This part closes the rod end of a boom extension cylinder, guides the 25 mm rod, and also mounts the cylinder. Datum z = 0 is the end face of the cylinder's head, with z positive outward.

Inside, the head (58 mm outside) has an M45×1.5 thread 15 mm deep, then a 40 mm bore between z = −20 and −27. A 12 mm oil port enters at z = −35 and must stay open. The piston stops against your inner end at z = −40.

Outside, a 15 mm plate with a 40.5 mm hole is clamped by a 9 mm wide M40×1.5 round nut. Oil is at 200 bar, so the piston can push with 25 kN.

Seals are bought: rod seal 25×33 in a 6.3 mm groove, wiper 25×33×5, two guide rings 5.6 mm wide and 1.5 mm thick, and an O-ring 36×2.5. The rod works in rain and grit. 120 a year.

Ductile iron bar turns cleanly into seal grooves and is strong enough here, so the gland is one turned piece, 75 mm long and zinc-plated.

A 58 mm collar, 8 mm thick, seats on the head. Behind it are the M45 thread, the O-ring groove at z = −24.5 in the plain bore, and an end reduced to 32 mm that leaves the port open. In front, a 27 mm nose threaded M40×1.5 passes the plate and takes the nut.

The bore is 25.4 mm, so only the guide rings touch the rod. One sits inside and one in the nose, 37 mm apart, which steadies a long rod better than two side by side. The rod seal lies between them and the wiper at the outer end.

The thin inner end is stressed most, when the piston stops against it: its chamfers leave a face of 204 mm², and 25 kN over that is 123 MPa, which ductile iron bears. The nose is weakest at its guide groove, with 47 MPa over 530 mm². Two 5 mm holes in the collar take a hook spanner.

The part in FreeCAD (millimetres):

```python
"""Cylinder gland."""

import FreeCAD as App
import Part
from FreeCAD import Vector

SIDES = (1, -1)  # left, right
UP = Vector(0, 0, 1)
RAM = dict(bore=40, rod=25, thread=45, pitch=1.5, sleeve=58, gland=40, collar=8, band=5.6, bands=(-22, 15))
GLAND_PLAY = 0.4
BAND_T = 1.5
SEAL_DEPTH = 4
ROD_SEAL = (-12, -5.7)
WIPER = (-7, -2)
NOSE_D = 40
NOSE_L = 27


def half_section(points):
    """The face to revolve about z, through (diameter, z) corners; a third number chamfers that corner."""
    spots, corners = [Vector(p[0] / 2, 0, p[1]) for p in points], []
    for k, p in enumerate(points):
        if p[2:]:
            for q in (spots[k - 1], spots[(k + 1) % len(spots)]):
                corners.append(spots[k] + (q - spots[k]).normalize() * p[2])
        else:
            corners.append(spots[k])
    return Part.Face(Part.makePolygon(corners + corners[:1]))


def thread_length(c):
    return c["gland"] - 25


def gland_top(c):
    return c["collar"] + NOSE_L


def static_seal_z(c):
    return 15.5 - c["gland"]


c = RAM

land, thread, run, top, bore, z = c["bore"] - 0.06, c["thread"], -thread_length(c), gland_top(c), c["rod"] + GLAND_PLAY, static_seal_z(c)
nose = [(NOSE_D - 2.4, c["collar"]), (NOSE_D - 2.4, c["collar"] + 3), (NOSE_D, c["collar"] + 3), (NOSE_D, top, 1)]
seal, band, mouth = c["rod"] + 2 * SEAL_DEPTH, c["rod"] + 2 * BAND_T, c["rod"] + 5.5
wiper = [(mouth, top), (mouth, top + WIPER[1]), (seal, top + WIPER[1]), (seal, top + WIPER[0]), (bore, top + WIPER[0])]
rings = sorted([(*ROD_SEAL, seal), *((low, low + c["band"], band) for low in c["bands"])], reverse=True)
grooves = [p for low, high, d in rings for p in ((bore, high), (d, high), (d, low), (bore, low))]
profile = half_section([(bore, -c["gland"], 0.5), (land - 8, -c["gland"], 0.5), (land - 8, 10 - c["gland"]), (land, 10 - c["gland"], 0.8), (land, z - 1.7), (c["bore"] - 4.1, z - 1.7), (c["bore"] - 4.1, z + 1.7), (land, z + 1.7),
                        (land, run), (thread, run, 1), (thread, -4), (thread - 1.6 * c["pitch"], -4), (thread - 1.6 * c["pitch"], 0), (c["sleeve"], 0), (c["sleeve"], c["collar"], 0.5), *nose, *wiper, *grooves])
part = Part.makeSolid(profile.revolve(Vector(0, 0, 0), UP, 360).Shells[0])
for s in SIDES:
    # for a hook spanner, 4 deep, started 1 outside the collar
    part = part.cut(Part.makeCylinder(5 / 2, 4 + 1, Vector(0, s * (c["sleeve"] / 2 + 1), c["collar"] / 2), Vector(0, -s, 0)))

result = part
Part.show(result)
```
